- Passes a lifting cylinder's push to a cradle; 60 a year. Datum: cylinder axis and the cradle's underside.
- Push: 50 kN in use, 56 kN at the relief valve.
- Below: a swivelling washer 50 mm across, its top 20 mm under the datum. The rod's 20 mm neck passes through it and must have 2.5 mm of side play.
- On the neck's end, 10.5 mm under the datum, sit a 30 mm keeper washer and a bolt head, 8.9 mm high together. They must not touch the cradle.
- Above: the cradle's floor, from 15 mm inboard of the axis, and a 15 mm lug reaching 75 mm outboard, with holes for two M12 x 30 bolts at ±55 along and 25 outboard.
- A 12 mm wide contact strip runs round the lower rim.

The push goes up from a washer below to the floor on one side and the lug on the other, so a flat block between them is enough. I take 20 mm S235, laser cut to 150 x 110. It reaches 50 inboard, which puts 35 under the floor, and 60 outboard under the lug. Inside the contact strip there is still room for the 50 mm washer.

The hole is 25, which gives the 20 neck its 2.5 of play. A pocket 38 across and 11 deep, milled from above, sinks the keeper and its bolt below the top face and lets them move with the rod.

That leaves 9 mm under the pocket. If all 56 kN sheared through there, it would be 56,000 / (π x 38 x 9) = 52 MPa. The M12 threads are tapped in the plate and find 15 of depth; they only keep the cradle from lifting off.

The part in CadQuery (millimetres):

```python
"""Rod head. The cylinder axis is at x = 0, y = 610, with +Y outboard; the cradle's underside is z = 20."""

import cadquery as cq

LUG_BOLT = (55, 635)
ROD_HEAD_W, ROD_HEAD_IN, ROD_HEAD_OUT, ROD_HEAD_T = 150, 50, 60, 20
NECK_HOLE = 25
KEEPER_POCKET = 38
KEEPER_DEPTH = 11
CYLINDER_Y = 610
SIDES = (-1, 1)

LUG_BOLTS = [(d * LUG_BOLT[0], LUG_BOLT[1]) for d in SIDES]
ROD_HEAD_Y = CYLINDER_Y + (ROD_HEAD_OUT - ROD_HEAD_IN) / 2

head = (
    cq.Workplane("XY")
    .center(0, ROD_HEAD_Y)
    .rect(ROD_HEAD_W, ROD_HEAD_IN + ROD_HEAD_OUT)
    .extrude(ROD_HEAD_T)
    .edges("|Z")
    .fillet(5)
)
head = (
    head.faces(">Z")
    .workplane(origin=(0, 0, ROD_HEAD_T))
    .pushPoints([(0, CYLINDER_Y)])
    .cboreHole(NECK_HOLE, KEEPER_POCKET, KEEPER_DEPTH)
    .pushPoints(LUG_BOLTS)
    .hole(12)
)

result = head
```
